- Catches water that drips past a lid actuator inside a delivery robot, leads it outside, and holds a small switch.
- Datum: the deck's surface under the actuator's foot pin, X forward, Y left, Z up.
- Water falls through a slot above, X -24 to 34, Y -35 to 19, and runs off the gearbox out to Y 46.
- The foot bracket covers X ±25, Y ±12.
- The deck ends at X -32. The rear wall's outer face is at X -57.2, with a 10 mm hole at Y 0, Z 2.
- The switch is 6.4 mm thick and centred on X 0. Two 2.2 mm screws pass through it along X at Y 33.25 and 42.75, Z 25.5.
- The gearbox's underside is at Z 36. Insulation begins at X 41.
- Only drips and a light switch force act on it.
- 20 a year.

A low wall, a pipe and a switch post would be three pieces with joints to leak. Sintered in PA12 they are one, and 20 a year need no tool.

The wall is 8 mm high and bonded to the deck, which serves as its floor. It encloses X -31 to 35 and Y -38 to 52, so it lies outside both the slot and the gearbox's edge.

The spout is 9 mm outside with a 5 mm bore. It starts where the deck ends, so it can sit low: the bore's bottom is 0.5 mm under the deck's surface, and little water stays behind. All the water crosses the seam where the spout butts on the deck's edge, and only 1 mm of the 4 mm rear wall lies on the deck, so the adhesive must fill that seam too. It reaches 8 mm past the rear wall, so drops fall clear, and sealant closes the hole round it.

The post is 8 mm thick and stands just in front of the switch. Two 1.8 mm holes take the thread-forming screws. Its top at Z 30 stays under the gearbox.

CAD program (OpenSCAD, mm):

```openscad
// Drip kerb. The origin lies on the deck's surface, 210 mm in front of the actuator's foot pin.

$fn = 96;
eps = 0.01;

TUBE = 20;
FRAME_REAR = -266;
SHEET = 1.2;
BODY_REAR = FRAME_REAR - SHEET;
PILOT = 1.8;  // for 2.2 thread-forming screws
FORK_X = -210;
FORK_RISE = 22;
KERB = [-241, -175, -38, 52];  // catches what drips through the actuator's slot
KERB_H = 8;
KERB_WALL = 2;
SPOUT_D = 9;
SPOUT_Z = 2;
ACTUATOR_BOX = [14, 40];
SWITCH_SIZE = [19.8, 10.2, 6.4];
SWITCH_PITCH = 9.5;
SWITCH_TIP = [17.5, 10.5];
SWITCH_POST_T = 8;
SWITCH_Y = 38;
SWITCH_Z = FORK_RISE + ACTUATOR_BOX[0] - SWITCH_TIP[1];  // over the deck; the gearbox holds the lever 1.5 past its switching point

DECK_REAR = FRAME_REAR + TUBE + 4;
SWITCH_SCREWS = [for (side = [-1, 1]) SWITCH_Y + side * SWITCH_PITCH / 2];

x0 = KERB[0];
x1 = KERB[1];
y0 = KERB[2];
y1 = KERB[3];
post = FORK_X + SWITCH_SIZE[2] / 2;
spout_end = BODY_REAR - 8;

module block(x0, x1, y0, y1, z0, z1) {
    translate([x0, y0, z0])
        cube([x1 - x0, y1 - y0, z1 - z0]);
}

// along x
module rod(x0, x1, y, z, d) {
    translate([x0, y, z])
        rotate([0, 90, 0])
            cylinder(d = d, h = x1 - x0);
}

module patch(x0, x1, y0, y1, radius) {
    translate([x0, y0])
        offset(r = radius)
            offset(delta = -radius)
                square([x1 - x0, y1 - y0]);
}

difference() {
    union() {
        linear_extrude(KERB_H)
            difference() {
                patch(x0 - 2 * KERB_WALL, x1 + KERB_WALL, y0 - KERB_WALL, y1 + KERB_WALL, 5);
                patch(x0, x1, y0, y1, 3);
            }
        rod(spout_end, DECK_REAR, 0, SPOUT_Z, SPOUT_D);
        block(post, post + SWITCH_POST_T, SWITCH_Y - SWITCH_PITCH, y1 + KERB_WALL, 0, SWITCH_Z + SWITCH_PITCH / 2);
    }
    rod(spout_end - eps, x0 + eps, 0, SPOUT_Z, SPOUT_D - 2 * KERB_WALL);
    for (y = SWITCH_SCREWS)
        rod(post - eps, post + SWITCH_POST_T + eps, y, SWITCH_Z, PILOT);
}
```
